A hardness tester's stage stands on an upright screw that slides in a guide with 0.04 mm of play. A spring-loaded shoe has to press the screw to one side, so that the stage can't rock.

Distances count from the screw's axis.
- Screw: 37.96 mm across, ground steel. Its thread has a pitch of 3 mm and crests about 1 mm wide. Below the thread follow a groove 5 mm wide and a plain journal. All of them pass the shoe, over 109 mm of travel.
- Guide: a cross hole 13 mm wide from radius 19 to 29, then an M14x1 thread, through which the shoe is fitted.
- A plug closes the hole, its inner face at 31 mm.
- Spring: 8 mm outside, 14 mm long when free, 11.2 N/mm. It should press with 50 N.
- The added friction may reach 15 N.
- Oiled, indoors. Yearly need: 400.

Between screw and plug there are 31 - 18.98 = 12 mm, and the spring needs 14 - 50/11.2 = 9.5 of them. So the shoe is a cup: its floor is 2.5 mm thick, and the spring stands in a pocket 8.2 mm wide. A solid shoe of the same 11 mm length would leave the spring 1 mm. The long wall also keeps the shoe straight in its hole, where it has 0.1 mm of play.

The face is flat, so it may turn freely; a hollow one would have to be kept in line with the screw. Inside its 0.5 mm chamfer it is 11.9 mm wide. On the thread it always touches four crests, and it bridges the 5 mm groove without dropping in.

Phosphor bronze slides well on ground steel and wears before the screw does. Wear of 0.2 mm costs only 2 N of the spring's force. At an oiled friction of about 0.12, shoe and opposite wall together add 2 x 0.12 x 50 = 12 N.

The shoe is turned, drilled and parted off the bar, then faced and tumbled. The pocket takes a flat-bottomed drill: the point of a common twist drill would go 2.46 mm deeper and all but pierce the 2.5 mm floor. The sliding face is the parted one, so it is turned flat in a second chucking, which removes the pip that parting leaves in its middle.

CAD program (build123d, mm):

```python
"""Guide shoe. It spans four crests of the screw; z = 0 on its face"""

from build123d import *

SCREW_D = 38
SCREW_GROUND = SCREW_D - 0.04
SHOE_D = 12.9
SHOE_L = 11
SHOE_FLOOR = 2.5
SHOE_PLUG = (31, 5)
SHOE_SPRING = (8, 1.1, SHOE_PLUG[0] - SCREW_GROUND / 2 - SHOE_FLOOR)  # its 50 N hold the screw to one side of the guide, so that the stage can't rock in the running fit


def outline(points):
    """A sketch through corners (u, v), or (u, v, radius) where they are rounded."""
    with BuildSketch() as sketch:
        Polygon(*[p[:2] for p in points], align=None)
        for u, v, radius in (p for p in points if len(p) > 2 and p[2]):
            fillet(sketch.vertices().sort_by_distance((u, v, 0))[0], radius)
    return sketch.sketch


def turned(profile):
    """Adds a profile of (r, z) corners, revolved about z."""
    revolve(Plane.XZ * outline(profile), Axis.Z)


SHOE_POCKET = SHOE_SPRING[0] + 0.2

r, bore = SHOE_D / 2, SHOE_POCKET / 2
with BuildPart() as part:
    turned([(0, 0), (r - 0.5, 0), (r, 0.5), (r, SHOE_L), (bore, SHOE_L), (bore, SHOE_FLOOR), (0, SHOE_FLOOR)])

result = part.part
```
